- Closes the front pivot of a pocket tool and sets how stiffly its knife and scissors swing.
- Datum: outer face of the keyed washer under the head, z outward.
- Washer: 10 mm across, 1.5 mm thick.
- Pivot barrel: its end is at z -0.45, tapped M3 for 6.5 mm.
- Below the washer lies a spring's eye. Its rounded end reaches 6.4 mm from the axis and should be covered against pocket cloth.
- The screw head at the tool's other pivot stands at z 3.4; stay below it.
- Adjusted by the owner with a size 10 six-lobe key, and must hold its setting between times.
- Sweat, rain.
- 60,000 needed yearly.

The head does two jobs: it clamps the washer and covers the rounded end of the spring's eye. At 13.8 mm across it reaches 0.5 mm past that end. It is 2 mm high, and above a 0.8 mm rim it slopes in to 9.6 mm, so cloth slides over it.

The M3 shank is 5 mm long. With the barrel's end 0.45 mm down, about 4.5 mm engages, one and a half diameters, and the tip stays clear of the end of the thread. The six-lobe socket is 1.3 mm deep. Threadlocker that a key can undo holds the setting. Turning the screw breaks the cured film, so the owner puts a fresh drop on the cleaned thread at each adjustment.

The material is 304 stainless, turned from 14 mm cold-drawn bar, with the socket broached. Heading won't do: so wide a head needs wire of about 6.5 mm, and squeezing that down to the 2.65 mm blank of an M3 thread takes away 83% of its section, too much for a steel that hardens as fast as 304. The thread is rolled.

CAD program (FreeCAD, mm):

```python
"""Cap screw."""

import math

import FreeCAD as App
import Part
from FreeCAD import Vector

THREAD = 3
CAP_D = 13.8
CAP_TOP_D = 9.6
CAP_H = 2
RIM_H = 0.8
RIM_R = 0.2
SCREW_L = 5
TIP_R = 0.3
SOCKET_A, SOCKET_B, FLUTE_R, LOBE_R, SOCKET_DEPTH = 2.82, 2.05, 0.6, 0.2, 1.3  # ISO 10664 no. 10

Z_AXIS = Vector(0, 0, 1)


def quarter_arc(x, z, r):
    """Arc in the XZ plane about (x, z), from its +X point down to its -Z point."""
    d = r * math.sqrt(0.5)
    return Part.Arc(Vector(x + r, 0, z), Vector(x + d, 0, z - d), Vector(x, 0, z - r)).toShape()


profile = Part.Wire([
    Part.makeLine(Vector(0, 0, CAP_H), Vector(CAP_TOP_D / 2, 0, CAP_H)),
    Part.makeLine(Vector(CAP_TOP_D / 2, 0, CAP_H), Vector(CAP_D / 2, 0, RIM_H)),
    Part.makeLine(Vector(CAP_D / 2, 0, RIM_H), Vector(CAP_D / 2, 0, RIM_R)),
    quarter_arc(CAP_D / 2 - RIM_R, RIM_R, RIM_R),
    Part.makeLine(Vector(CAP_D / 2 - RIM_R, 0, 0), Vector(THREAD / 2, 0, 0)),
    Part.makeLine(Vector(THREAD / 2, 0, 0), Vector(THREAD / 2, 0, -SCREW_L + TIP_R)),
    quarter_arc(THREAD / 2 - TIP_R, -SCREW_L + TIP_R, TIP_R),
    Part.makeLine(Vector(THREAD / 2 - TIP_R, 0, -SCREW_L), Vector(0, 0, -SCREW_L)),
    Part.makeLine(Vector(0, 0, -SCREW_L), Vector(0, 0, CAP_H)),
])
screw = Part.Face(profile).revolve(Vector(0, 0, 0), Z_AXIS, 360)

# Lobe rounding: tangent to the outer circle from inside and to the flute from outside
flute_x = SOCKET_B / 2 + FLUTE_R
round_dist = SOCKET_A / 2 - LOBE_R
round_angle = math.acos(
    (round_dist**2 + flute_x**2 - (FLUTE_R + LOBE_R) ** 2) / (2 * round_dist * flute_x)
)
flute_center = Vector(flute_x, 0, 0)
outward = Vector(math.cos(round_angle), math.sin(round_angle), 0)
round_center = outward * round_dist
to_flute = (flute_center - round_center).normalize()

lobe_end = round_center + outward * LOBE_R
round_mid = round_center + (outward + to_flute).normalize() * LOBE_R
flute_end = round_center + to_flute * LOBE_R
lobe_mid = Vector(math.cos(math.pi / 6), math.sin(math.pi / 6), 0) * (SOCKET_A / 2)
next_lobe_end = Vector(
    math.cos(math.pi / 3 - round_angle), math.sin(math.pi / 3 - round_angle), 0
) * (SOCKET_A / 2)


def flip(p):
    """Point mirrored across the X axis."""
    return Vector(p.x, -p.y, p.z)


# One sixth of the socket outline: rounding, flute, rounding, lobe
sixth = [
    Part.Arc(flip(lobe_end), flip(round_mid), flip(flute_end)).toShape(),
    Part.Arc(flip(flute_end), Vector(SOCKET_B / 2, 0, 0), flute_end).toShape(),
    Part.Arc(flute_end, round_mid, lobe_end).toShape(),
    Part.Arc(lobe_end, lobe_mid, next_lobe_end).toShape(),
]
outline = Part.Wire(
    [edge.rotated(Vector(0, 0, 0), Z_AXIS, 60 * i) for i in range(6) for edge in sixth]
)

socket = Part.Face(outline).extrude(Vector(0, 0, SOCKET_DEPTH))
socket.translate(Vector(0, 0, CAP_H - SOCKET_DEPTH))

result = screw.cut(socket)
Part.show(result)
```
